Please design the fixed beam between a drone's body and the folding hinge of one rotor arm. Measure x from the body's centre.

Both ends sit in octagonal sockets that touch the beam on four flats, 32.3 mm apart, with contact strips 7 mm wide. The body's socket runs from x = 64 to 147, the hinge's from 275 to 320. M3 screws come through 3.4 mm holes: in the body from below at x = 79 and 97 and from above at 108 and 124; in the hinge from all four sides at 285 and 307.

Two power leads about 4.5 mm thick and a thin signal pair pass inside. The rotor pulls up with 117 N at x = 814. Spray and fertiliser get in. Yearly need: 18,000.

The moment is greatest where the beam leaves the body: 117 N x (814 − 147) mm = 78 N m. The screws need threads in the beam itself, and the section is constant, so I choose an extrusion in 6063-T6, sawn to 256 mm.

The octagon is 32 mm across flats with a 1.6 mm wall. That wall is too thin for M3, so a rib inside each of the four main flats brings it to 3.6 mm, seven turns of thread. All four flats have one because the hinge's screws come from four sides. The section modulus is about 1,720 mm³, which gives 45 MPa, well under the alloy's yield.

Between the ribs 24.8 mm stay free for the leads. The holes are drilled and tapped in a jig, and anodising protects the beam from fertiliser.

The model, in build123d:

```python
"""Inner arm. x is the radius from the body's centre."""

import math
from build123d import *

HINGE_R = 336  # face of the hinge flange
ARM_AF, ARM_FLAT, ARM_WALL = 32, 14, 1.6  # octagonal inner arm
ARM_RIB_W, ARM_RIB_T = 6.5, 3.6  # screw ribs inside it
ARM_START, ARM_END = 64, 320
ROOT_SCREWS = [(-1, 79), (-1, 97), (1, 108), (1, 124)]  # from below (-1) and above (1), so that they draw the arm the way its lift does
HINGE_SCREWS = (-51, -29)


def sin(angle):
    return math.sin(math.radians(angle))


def cos(angle):
    return math.cos(math.radians(angle))


def tan(angle):
    return math.tan(math.radians(angle))


def turn(point, angle):
    x, y = point
    return x * cos(angle) - y * sin(angle), x * sin(angle) + y * cos(angle)


def both_sides(half):
    """Completes the half at x > 0, listed with y rising."""
    return half + [(-x, y) for x, y in reversed(half)]


def four_sides(quarter):
    return both_sides([(x, -y) for x, y in reversed(quarter)] + quarter)


ARM_OUTLINE = four_sides([(ARM_AF / 2, ARM_FLAT / 2), (ARM_FLAT / 2, ARM_AF / 2)])
ARM_INNER, ARM_CREST, ARM_CORNER = ARM_AF / 2 - ARM_WALL, ARM_AF / 2 - ARM_RIB_T, ARM_FLAT / 2 - ARM_WALL * tan(22.5)
ARM_HOLLOW = [turn(p, 90 * k) for k in range(4)
              for p in ((ARM_INNER, -ARM_CORNER), (ARM_CREST, -ARM_RIB_W / 2), (ARM_CREST, ARM_RIB_W / 2), (ARM_INNER, ARM_CORNER))]


def post(at, d, z0, z1, draft=0.0, on=Plane.XY):
    """A round boss or pin of diameter d at z0, narrowing by the draft to z1."""
    base, length = Plane((*at, z0), x_dir=(1, 0, 0), z_dir=(0, 0, z1 - z0)), abs(z1 - z0)
    solid = Solid.make_cone(d / 2, d / 2 - length * tan(draft), length, base) if draft else Solid.make_cylinder(d / 2, length, base)
    return solid.moved(on.location)


def cut(*features):
    add(list(features), mode=Mode.SUBTRACT)


with BuildPart() as arm:
    with BuildSketch(Plane.YZ.offset(ARM_START)):
        Polygon(*ARM_OUTLINE, align=None)
        Polygon(*ARM_HOLLOW, align=None, mode=Mode.SUBTRACT)
    extrude(amount=ARM_END - ARM_START)
    cut(*[post((x, 0), 3, 0, side * ARM_AF) for side, x in ROOT_SCREWS],
        *[post((HINGE_R + x, 0), 3, -ARM_AF, ARM_AF, on=plane) for x in HINGE_SCREWS for plane in (Plane.XY, Plane.XZ)])

result = arm.part
```
